- Rear corner upright in the welded frame of a pump control cabinet; one piece must serve left and right.
- Datum: the edge where the frame's side and rear planes meet, at mid-height.
- Stands between floor and roof sheets 1916.2 apart.
- Panel gaskets, 12 wide, bear on it. Centres: on the rear 65 from the side plane, on the side 55 from the rear plane.
- M6 panel screws: on the rear 82 from the side plane, on the side 72 from the rear plane, at heights 0, ±450, ±900.
- A lifting eye's plate, 54 along the rear by 44 along the side, lies outside the seals at its head and pulls 1.7 kN, at 31.5 from the side plane and 29.5 from the rear plane.
- Inside, rails and clips take 5.5 tapping screws at 25 pitch, 18 from each outer plane, on faces 88 from the rear and 98 from the side.
- Indoors, damp. 600 a year.

The post must give two flat sealing faces, and leave the corner outside them free for the lifting plate. One folded section does both: a recess 54 × 44, a face 44 wide on each side of it, and a 28 return behind each face. Each face holds the gasket and, inside it, the panel screw.

It is DC01 sheet, 1.9 thick, laser cut and folded five times, and coated after the frame is welded. About 400 mm² of steel is left at the weakest level, so 1.7 kN makes some 4 MPa. The eye pulls about 14 off the section's centre, in its weak direction, and the bending adds about 8. At some 12 MPa in all, thickness is a matter of stiffness and welding, not of strength.

The returns carry 71 pilot holes of 4.4 each. Ten holes of 8.7 take M6 clinch nuts, since the section is hard to reach behind. All holes lie symmetrically about mid-height, so the post turned end for end fits the other corner.

The model, in FreeCAD:

```python
"""Rear post."""

import math

import FreeCAD as App
import Part
from FreeCAD import Vector

HEIGHT = 2150
PLINTH_H = 200
FRAME_T = 1.9
CLINCH = {4: (5.4, 7.9, 2), 5: (6.4, 8.7, 2), 6: (8.7, 11, 4)}  # clinch nuts: hole, body, height
CLINCH_HOLE = CLINCH[6][0]
TAPPING_PILOT = 4.4


def row(count, pitch, middle=0):
    return [middle + (k - (count - 1) / 2) * pitch for k in range(count)]


DOOR_FOOT = 220
DOOR_H = HEIGHT - DOOR_FOOT
MID_Z = DOOR_FOOT + DOOR_H / 2
PANEL_SCREW_Z = row(5, 450)
SILL_H = 25
BASE_Z = PLINTH_H + SILL_H
ROOF_Z = 2 * MID_Z - BASE_Z
CEILING_Z = ROOF_Z - FRAME_T
RECESS_W, RECESS_D, SEAL_W, RETURN_W = 54, 44, 44, 28
PANEL_SCREW_IN = 28
GRID_PITCH, GRID_COUNT, GRID_IN = 25, 71, 18  # rows of holes, DIN 43660


def holes(d, depth, at, way):
    """Cylinders to cut away, from each point along the given way."""
    return [Part.makeCylinder(d / 2, depth, p, way) for p in at]


def rounded(points, radii):
    """Face with a closed outline through the points, each corner rounded to its radius (0: sharp)."""
    corners = []
    for k, (p, r) in enumerate(zip(points, radii)):
        if not r:
            corners.append([p])
            continue
        a = (p - points[k - 1]).normalize()
        b = (points[(k + 1) % len(points)] - p).normalize()
        turn = a.getAngle(b) / 2
        middle = p + (b - a).normalize() * (r / math.cos(turn) - r)
        corners.append([p - a * (r * math.tan(turn)), middle, p + b * (r * math.tan(turn))])
    edges = []
    for k, corner in enumerate(corners):
        edges.append(Part.LineSegment(corners[k - 1][-1], corner[0]).toShape())
        if len(corner) == 3:
            edges.append(Part.Arc(*corner).toShape())
    return Part.Face(Part.Wire(edges))


def folded(points, t, radius=None):
    """Section of a folded sheet: the points run along one face, and the metal lies to their left."""
    near, radius = [Vector(*p) for p in points], radius or t
    ways = [(b - a).normalize() for a, b in zip(near, near[1:])]
    lefts = [Vector(-w.y, w.x, 0) for w in (ways[0], *ways, ways[-1])]
    far = [p + (a + b) * (t / (1 + a.dot(b))) for p, a, b in zip(near, lefts, lefts[1:])]
    near_radii, far_radii = [0], [0]
    for a, b in zip(ways, ways[1:]):
        outside, inside = (near_radii, far_radii) if a.cross(b).z > 0 else (far_radii, near_radii)
        inside.append(radius)
        outside.append(radius + t)
    near_radii.append(0)
    far_radii.append(0)
    return rounded(near + far[::-1], near_radii + far_radii[::-1])


def post():
    """A corner post, drawn with the datum as origin, the side plane at x = 0, the rear plane at y = 0 and the cabinet toward -x and +y: two seal faces, a recess between them, two pierced returns."""
    x, y, half = -RECESS_W - SEAL_W, RECESS_D + SEAL_W, CEILING_Z - MID_Z
    section = folded([(x, RETURN_W), (x, 0), (-RECESS_W, 0), (-RECESS_W, RECESS_D), (0, RECESS_D), (0, y), (-RETURN_W, y)], FRAME_T)
    body = section.translated(Vector(0, 0, -half)).extrude(Vector(0, 0, 2 * half))
    grid = row(GRID_COUNT, GRID_PITCH)
    return body.cut(
        holes(TAPPING_PILOT, FRAME_T, [Vector(x, GRID_IN, z) for z in grid], Vector(1, 0, 0))
        + holes(TAPPING_PILOT, FRAME_T, [Vector(-GRID_IN, y, z) for z in grid], Vector(0, -1, 0))
        + holes(CLINCH_HOLE, FRAME_T, [Vector(0, RECESS_D + PANEL_SCREW_IN, z) for z in PANEL_SCREW_Z], Vector(-1, 0, 0))
    )


def make_rear_post():
    return post().cut(holes(CLINCH_HOLE, FRAME_T, [Vector(-RECESS_W - PANEL_SCREW_IN, 0, z) for z in PANEL_SCREW_Z], Vector(0, 1, 0)))


result = make_rear_post()
Part.show(result)
```
